In an air cylinder of 32 mm bore, this part sits on the front of the piston. It carries a switch magnet and a guide ring, and takes the return spring. Count from the floor of the piston's front recess, which is 27.70 mm across and 2.7 mm deep.

- Magnet, 31 x 28 x 4 mm, against the piston's front face; ahead of it a split plastic guide ring, 27.8 mm in bore and 4 mm long. Neither may escape.
- Spring, 25.2 mm outside, 38.5 mm long when the piston is back; its far end is then at 40 mm. It pushes with up to 114 N.
- Rod, 9.97 mm round up to 1.6 mm and then growing to 14 mm.
- After a 13 mm stroke it lands on a rubber ring whose face is at 29 mm, with up to 449 N. A 3 mm gap in the ring lets air through, but the ring stands only 0.3 mm proud of the metal face round it, which runs from 29.6 to 31.05 mm across. Full load presses the rubber flush, and the part then rests on that metal.

A 2 mm air port in the bore's wall lies beside its front end at that moment and must stay open to the chamber. Make 400 a year. The magnet must be readable from outside.

A steel carrier inside the ring magnet would draw its field away from the switch, so this one is non-magnetic 6061-T6, turned from bar and anodised.

A 27.75 mm body presses into the 27.70 mm recess. It's 11 mm long up to a rim: 2.7 mm in the piston, 4 mm for the magnet, 4 mm for the guide ring and 0.3 mm of play. The rim then shuts both in, with no screws or glue.

The spring goes inside the body, in a 25.8 mm pocket, which saves length. Its floor is 1.5 mm thick, and a 10 mm hole lets the rod's end through. The wall left round the pocket is about 1 mm. The landing load passes through it over 82 mm², so 449 N gives 5.5 MPa.

Total length is 16 mm, which meets the rubber at 29 mm after 13 mm of stroke. The rim is 31 mm across, so 0.5 mm stays open all round it and air from the port gets past, and then in through the rubber ring's gap, as long as the rubber stands proud. At full load it's flush, and the rim's flat end, 30.4 mm across inside its chamfer, closes on the metal from 29.6 mm outward. So as drawn the port doesn't stay open to the chamber. A notch 3 mm wide and 1.5 mm deep must be milled through one side of the rim's front end, from the pocket to the outside. Its 4.5 mm² is more than the port's 3.1 mm².

CAD program (build123d, mm):

```python
"""Magnet holder."""

from build123d import *

EDGE = 0.3
LEAD_IN = 0.5
STATIC_FIT = 0.05
STANDING = (Align.CENTER, Align.CENTER, Align.MIN)
HOLDER_D = 27.8
HOLDER_L = 16
HOLDER_FLOOR = 1.5
HOLDER_RIM_D = 31
HOLDER_SINK = 2.7
MAGNET_L = 4
STACK_PLAY = 0.3
GUIDE_RING_L = 4
ROD_NECK_D = 10
SPRING_POCKET_D = 25.8


def rims(part, d, z=None):
    """The round edges of diameter d, or those of them at height z."""
    return [e for e in part.edges().filter_by(GeomType.CIRCLE) if abs(2 * e.radius - d) < 1e-4 and (z is None or abs(e.arc_center.Z - z) < 1e-4)]


d, seat = HOLDER_D - STATIC_FIT, HOLDER_SINK + MAGNET_L + GUIDE_RING_L + STACK_PLAY
with BuildPart() as holder:
    Cylinder(d / 2, seat, align=STANDING)
    with Locations((0, 0, seat)):
        Cylinder(HOLDER_RIM_D / 2, HOLDER_L - seat, align=STANDING)
    with Locations((0, 0, HOLDER_L)):
        CounterBoreHole(ROD_NECK_D / 2, SPRING_POCKET_D / 2, HOLDER_L - HOLDER_FLOOR)
    chamfer(rims(holder, d, 0) + rims(holder, HOLDER_RIM_D, HOLDER_L) + rims(holder, SPRING_POCKET_D, HOLDER_L), EDGE)
    chamfer(rims(holder, ROD_NECK_D, HOLDER_FLOOR), LEAD_IN)

result = holder.part
```
